The forearm carries a vacuum pad under a 53 g wafer. Datum: elbow axis and underside; y runs toward the pad.
- Elbow shaft: 7.98 mm, plain, up to height 8.5; torque 0.32 N m. The forearm's angle must be adjustable on it.
- Pad: at y 140, flat underside at height 9; M2.5 screws at x ±6, 2.5 mm air hole in the middle. The joint must be airtight (O-ring cord 1.5 mm).
- Vacuum: arrives by an M3 elbow fitting on the left, near the shaft; -60 kPa.
- Setting pin: 3 mm, upright at x -7, y 69.
- Above: the wafer at height 12. Below: the upper arm, 1 mm away. A fixed edge passes 15 mm to the right.
- Worst load: 114 N upward at the pad.
- Solvent vapour; 300 a year.

Height is the tight limit, so the arm is a flat bar, 15 mm wide and 9 mm thick, which leaves 3 mm under the wafer. It is milled from aluminium 6061-T6.

The weakest section is beside the shaft's 8 mm bore: 114 x 140 / (7 x 9² / 6) = 170 MPa, against a yield near 275 MPa. A 0.5 mm slit and one M2.5 screw clamp the shaft at any angle.

The vacuum runs inside. A channel 3 mm wide is cut from below, with a step 1 mm deep that takes a bonded cover strip. A cross hole joins it to the fitting; its far end has a thread for a plug.

At the pad the tip widens to 24 mm. The O-ring groove runs outside the screws, so their threads cannot leak. The pin hole would break the bar's edge, so a small ear of 4.5 mm radius surrounds it on the left, away from the fixed edge.

The model, in build123d:

```python
"""Forearm."""

import math
from collections import namedtuple
from build123d import *

GROOVE_W = 2
GROOVE = 1.2
TIMING_PIN = 3
LINK = 140                                          # shoulder to elbow, and elbow to pad
SETTING_HOLE = (-7, -71)
FORE_T = 9
FORE_HALF = 7.5
FORE_NOSE, FORE_JAW, SLIT, CLAMP_Y, NIPPLE_Y = 12.5, 4.5, 0.5, -9, 11
FORE_EAR_R = 4.5                                    # round the setting hole, on the far side
STRIP_W, STRIP_T, CHANNEL = 7, 1, (3, 2.5)          # vacuum channel
FORE_TIP_R = 12
PAD_SCREW_X = 6
PAD_SEAL_R = 9.6                                    # the O-ring under the pad lies outside its screws
WAYS = {"+X": (1, 0, 0), "-X": (-1, 0, 0), "+Y": (0, 1, 0), "-Y": (0, -1, 0), "+Z": (0, 0, 1), "-Z": (0, 0, -1)}
COARSE = {2: 0.4, 2.5: 0.45, 3: 0.5, 4: 0.7, 5: 0.8, 6: 1}
POINT = 0.3                                         # a 118 degree drill point, in diameters
Holes = namedtuple("Holes", "kind name points way d depth through head sink pitch slope", defaults=(False, None, None, None, 45))


def drilled(*sizes, **more):
    return Holes("drill", *sizes, **more)


def reamed(*sizes, **more):
    return Holes("ream", *sizes, **more)


def tapped(name, points, way, d, depth, pitch=None, **more):
    return Holes("tap", name, points, way, d, depth, pitch=pitch or COARSE[d], **more)


def pilot(h):
    """Diameter and depth of the drill that goes before a tap or a reamer."""
    if h.kind == "tap":
        return round(round((h.d - h.pitch) * 20) / 20, 2), h.depth + 3 * h.pitch
    return (round((h.d - (0.15 if h.d < 5 else 0.2)) * 20) / 20, h.depth + 1) if h.kind == "ream" else (h.d, h.depth)


def lead_in(h):
    """Diameter of the chamfer at a hole's mouth."""
    return h.sink or {"ream": h.d + 0.6, "bore": h.d + 0.8}.get(h.kind)


def mouths(h, below=0):
    """Places at the holes, with z pointing out of them."""
    way = Vector(WAYS[h.way])
    return [Plane(Vector(p) + way * below, z_dir=-way).location for p in h.points]


def cut_holes(table):
    for h in table:
        r, top = h.d / 2, h.head[1] if h.head else 0
        side = [(0, 0), (h.head[0] / 2, 0), (h.head[0] / 2, top)] if h.head else [(0, 0)]
        side += [(lead_in(h) / 2, top), (r, top + (lead_in(h) / 2 - r) / math.tan(math.radians(h.slope)))] if lead_in(h) else [(r, top)]
        side.append((r, h.depth))
        core, deep = pilot(h)
        if h.through or h.kind in ("bore", "recess"):
            side.append((0, h.depth))
        else:
            side += [(core / 2, h.depth), (core / 2, deep)] * (deep > h.depth) + [(0, deep + POINT * core)]
        with Locations(*mouths(h)):
            add(Solid.revolve(Face(Wire.make_polygon([(a, 0, -b) for a, b in side])), 360, Axis.Z), mode=Mode.SUBTRACT)


def slab(x0, x1, y0, y1, z0, z1, mode=Mode.ADD):
    with Locations((x0, y0, z0)):
        Box(x1 - x0, y1 - y0, z1 - z0, align=Align.MIN, mode=mode)


def corners_at(sketch, *points):
    return [v for v in sketch.vertices() if any(math.dist((v.X, v.Y), p) < 0.01 for p in points)]


ELBOW_BORE = 8
FORE_MID, FORE_EAR = FORE_T / 2, (SETTING_HOLE[0], LINK + SETTING_HOLE[1])
FORE_CLAMP = drilled("clamp screw", [(-FORE_JAW, CLAMP_Y, FORE_MID)], "+X", 2.9, FORE_JAW, through=True)
FORE_NIPPLE = tapped("vacuum nipple", [(-FORE_HALF, NIPPLE_Y, FORE_MID)], "+X", 3, 4.5)
FORE_PLUG = tapped("vacuum plug", [(FORE_HALF, NIPPLE_Y, FORE_MID)], "-X", 3, 4.5)
FORE_HOLES = [
    FORE_CLAMP, FORE_NIPPLE, FORE_PLUG,
    tapped("clamp thread", [(FORE_HALF, CLAMP_Y, FORE_MID)], "-X", 2.5, FORE_HALF, through=True),
    drilled("cross passage", FORE_NIPPLE.points, "+X", 2.5, 2 * FORE_HALF, through=True),
    drilled("down passage", [(0, NIPPLE_Y, CHANNEL[1])], "+Z", 2, FORE_MID - CHANNEL[1]),
    drilled("pad passage", [(0, LINK, FORE_T)], "-Z", 2.5, FORE_T, through=True),
    reamed("elbow shaft", [(0, 0, FORE_T)], "-Z", ELBOW_BORE, FORE_T, through=True),
    reamed("setting pin", [(*FORE_EAR, FORE_T)], "-Z", TIMING_PIN, FORE_T, through=True),
    tapped("pad screws", [(x, LINK, FORE_T) for x in (-PAD_SCREW_X, PAD_SCREW_X)], "-Z", 2.5, 4.5)]


def channel(width):
    with BuildSketch() as s:
        with Locations((0, (NIPPLE_Y + LINK) / 2)):
            SlotCenterToCenter(LINK - NIPPLE_Y, width, rotation=90)
    return s.sketch


holes = FORE_HOLES
slit = True

neck = LINK - math.sqrt(FORE_TIP_R ** 2 - FORE_HALF ** 2)
with BuildPart() as p:
    with BuildSketch() as s:
        Polygon((-FORE_JAW, -FORE_NOSE), (FORE_HALF, -FORE_NOSE), (FORE_HALF, LINK), (-FORE_HALF, LINK), (-FORE_HALF, -1.5), (-FORE_JAW, -5.5), align=None)
        with Locations((0, LINK)):
            Circle(FORE_TIP_R)
        fillet(corners_at(s, (-FORE_HALF, neck), (FORE_HALF, neck)), 10)
        with Locations(FORE_EAR):
            Circle(FORE_EAR_R)
        fillet([v for v in s.vertices() if abs(v.X + FORE_HALF) < 0.01 and abs(v.Y - FORE_EAR[1]) < FORE_EAR_R], 4)
        fillet(corners_at(s, (-FORE_JAW, -5.5), (-FORE_HALF, -1.5)), 3.5)
        fillet(corners_at(s, (FORE_HALF, -FORE_NOSE)), 1.5)
    extrude(amount=FORE_T)
    extrude(channel(STRIP_W + 0.3), STRIP_T, mode=Mode.SUBTRACT)
    extrude(channel(CHANNEL[0]), CHANNEL[1], mode=Mode.SUBTRACT)
    with BuildSketch(Plane.XY.offset(FORE_T)):
        with Locations((0, LINK)):
            Circle(PAD_SEAL_R + GROOVE_W / 2)
            Circle(PAD_SEAL_R - GROOVE_W / 2, mode=Mode.SUBTRACT)
    extrude(amount=-GROOVE, mode=Mode.SUBTRACT)
    if slit:
        slab(-SLIT / 2, SLIT / 2, -FORE_NOSE, 0, 0, FORE_T, Mode.SUBTRACT)
    cut_holes(holes)

result = p.part
```
